Film up to 400 mm wide turns round four free-running rollers between its reel and the machine. Two of them ride on a swinging arm, so weight matters.

Each roller runs on a fixed 12 mm axle. Measured from the middle, the axle has shoulders at ±271 mm, and beyond them 10 mm seats for two sealed 6900 bearings (10 × 22 × 6 mm). The nearest side walls stand at ±286 mm. The film path is laid out for a roller 28 mm across.

At worst the film pulls with 35 N on each side of the roller, 70 N together, at 0.6 m/s. The film must not be marked or steered sideways. Dry indoor use; 600 a year.

The roller has to be light, straight and smooth, so I start from drawn 6061 tube, 28 mm outside and 20 mm inside. The outside needs no turning, only anodising. The bore leaves 4 mm all round the axle.

With the whole 70 N at mid-span, the sag is 70 × 548³ / (48 × 69,000 × 22,300) = 0.16 mm, small enough not to steer the film. The roller weighs about 450 g.

Each end is faced and bored for its bearing. The seat is 21.99 mm for a light press fit and 7 mm deep, so the 6 mm bearing sits 1 mm inside the end. The seats' floors are 542 mm apart, to match the axle's shoulders. That makes the roller 556 mm long, with 8 mm free to each side wall. Half-millimetre chamfers lead the bearings in and take the sharp edge off the rim.

CAD program (FreeCAD, mm):

```python
"""Long roller."""

import FreeCAD as App
import Part
from FreeCAD import Vector

ROLLER_D = 28
ROLLER_BORE = 20
LONG_ROLLER = 556
SMALL_BEARING = (10, 22, 6)
SMALL_SEAT = SMALL_BEARING[1] - 0.01


def turned(*profile):
    """A round piece from its half section, as (radius, length along the axis)."""
    points = [Vector(r, 0, z) for r, z in profile]
    face = Part.Face(Part.makePolygon(points + points[:1]))
    return face.revolve(Vector(0, 0, 0), Vector(0, 0, 1), 360)


def both_ends(*half):
    """The half section of a piece that is the same at both ends, from one end's points."""
    return [*[(r, -y) for r, y in half[::-1]], *half]


length = LONG_ROLLER

half, r, seat = length / 2, ROLLER_D / 2, SMALL_SEAT / 2
floor = half - SMALL_BEARING[2] - 1

result = turned(*both_ends((r, half - 0.5), (r - 0.5, half), (seat + 0.5, half), (seat, half - 0.5), (seat, floor), (ROLLER_BORE / 2, floor)))
Part.show(result)
```
